- Top and right wall of an earthed metal box round mains and drive parts. Acid or water may drip on it from above and must not get in.
- Datum: the box's lower front left corner; x right, y rearward, z up.
- Front: an aluminium plate, y 0 to 8, x 0 to 88, top at z 234.9, top corners rounded to 3 mm. M3 threads in its right edge at y 4, z 73.5 and 183.5, and in its top at x 30 and 45, y 4.
- Foot block: M3 thread in its right side at y 68, z 6.5.
- Left cover: outer face x −1.5, top edge z 232.9; it slides in from the front.
- Rear panel: y 76 to 77.5, up to z 234.6. It spans x −10 to 98 up to z 226.2, and only x −1.4 to 87.7 above that, with top corners rounded to 2 mm.
- An outer housing slides past lengthwise: ceiling 2 mm above the front plate, left flange at x −3.5.
- Carries only clamping force from a strip screwed on top.
- Quantity: 150 a year.

Liquid from above must find no joint, so top and right wall are one piece, and the left and rear sides are overlapped from outside. That is a job for bent sheet. Aluminium at 1.52 mm fits under the ceiling, which leaves only 2 mm.

On the left the top turns down into a lip, 0.2 mm outside the cover. It ends 10 mm below the hood's top and overlaps the cover by 6.5 mm, while the cover can still slide in. The lip's outer face is at x −3.24, just inside the passing flange.

At the back the top runs on past the rear panel and turns down as a drip edge, 4 mm behind the panel's outer face, so drops fall clear of it. Below the lip's level the right wall stops at the panel's front face.

The front is sealed with silicone. There the top ends flush with the plate's face and only lies on its 8 mm edge, so without a seal, liquid that runs over the front could creep into the joint. At its left end there would even be an open gap, 1.7 mm wide, between the plate's edge and the lip, because the cover ends 2 mm below the hood's top sheet. Before the hood is screwed down, a 2 mm bead of neutral-cure silicone, which doesn't attack aluminium, goes along the front of the plate's top, over all 88 mm and round both corners. The hood is pressed down on to the metal while the bead is wet, as only 0.48 mm remain between hood and ceiling. Once the cover is in, the gap is filled from the front with the same silicone, and the box is kept dry for a day while it sets. The filling is cut when the cover has to come out, and the bead too when the hood does; both are renewed afterwards.

All bends have a 2 mm inner radius. Five 3.4 mm holes meet the threads.

CAD program (CadQuery, mm):

```python
"""Hood. No seam of the box faces up: what runs off at the left and rear drips outside the side cover and behind the rear panel.

The brief's datum, the box's lower front left corner, lies at x 15, y 38, z 16.5 in this program.
"""

import cadquery as cq

TOWER_W = 118
TOWER_TOP = 256
SEAM_Z = 16.5
MID_X = TOWER_W / 2
CLEAR = {3: 3.4, 4: 4.5}
SHEET_T, SHEET_R = 1.52, 2
ROOF_STRIP_T = 3.04
PLATE_Y = 46
PLATE_T = 8
PLATE_W = 88
PLATE_TOP = TOWER_TOP - ROOF_STRIP_T - SHEET_T
FOOT_BACK = 114
BOX_X = (MID_X - PLATE_W / 2, MID_X + PLATE_W / 2)
BOX_TOP = PLATE_TOP + SHEET_T
SIDE_SCREWS = [(PLATE_Y - PLATE_T / 2, 90), (PLATE_Y - PLATE_T / 2, 200), (106, 23)]  # two into the front plate and one into the foot block
ROOF_SCREWS = [(x, PLATE_Y - PLATE_T / 2) for x in (45, 60)]
HOOD_LIP, HOOD_PLAY, HOOD_EAVES = 10, 0.2, 2  # the hood is turned down outside side cover and rear panel, and overhangs the panel

LIP_X, LIP_Z, EAVES_Y = BOX_X[0] - SHEET_T - HOOD_PLAY, BOX_TOP - HOOD_LIP, FOOT_BACK + SHEET_T + HOOD_EAVES
HOOD_CORNERS = [
    (LIP_X, LIP_Z),
    (LIP_X, PLATE_TOP),
    (BOX_X[1], PLATE_TOP),
    (BOX_X[1], SEAM_Z),
    (BOX_X[1] + SHEET_T, SEAM_Z),
    (BOX_X[1] + SHEET_T, BOX_TOP),
    (LIP_X - SHEET_T, BOX_TOP),
    (LIP_X - SHEET_T, LIP_Z),
]
DRIP_Y = EAVES_Y + SHEET_R
DRIP_CORNERS = [
    (FOOT_BACK, PLATE_TOP),
    (DRIP_Y, PLATE_TOP),
    (DRIP_Y, LIP_Z),
    (DRIP_Y + SHEET_T, LIP_Z),
    (DRIP_Y + SHEET_T, BOX_TOP),
    (FOOT_BACK, BOX_TOP),
]
DRIP_X = (LIP_X + SHEET_R, BOX_X[1] - SHEET_R)

# its front end is sealed to the front plate with silicone when the hood is fitted
hood = (
    cq.Workplane("XZ")
    .workplane(offset=-EAVES_Y)
    .polyline(HOOD_CORNERS)
    .close()
    .extrude(EAVES_Y - (PLATE_Y - PLATE_T))
)
hood = hood.edges("|Y").edges(">>Z[-2]").fillet(SHEET_R)
hood = hood.edges("|Y").edges(">Z").fillet(SHEET_R + SHEET_T)

notch = (
    cq.Workplane("XY")
    .box(SHEET_T, EAVES_Y - FOOT_BACK, LIP_Z - SEAM_Z, centered=False)
    .translate((BOX_X[1], FOOT_BACK, SEAM_Z))
)

drip = (
    cq.Workplane("YZ")
    .workplane(offset=DRIP_X[0])
    .polyline(DRIP_CORNERS)
    .close()
    .extrude(DRIP_X[1] - DRIP_X[0])
)
drip = drip.edges("|X").edges(">>Z[-2]").edges(">Y").fillet(SHEET_R)
drip = drip.edges("|X").edges(">Z").edges(">Y").fillet(SHEET_R + SHEET_T)

roof_holes = (
    cq.Workplane("XY")
    .workplane(offset=PLATE_TOP)
    .pushPoints(ROOF_SCREWS)
    .circle(CLEAR[3] / 2)
    .extrude(SHEET_T)
)
side_holes = (
    cq.Workplane("YZ")
    .workplane(offset=BOX_X[1])
    .pushPoints(SIDE_SCREWS)
    .circle(CLEAR[3] / 2)
    .extrude(SHEET_T)
)

result = hood.cut(notch).union(drip).cut(roof_holes).cut(side_holes)
```
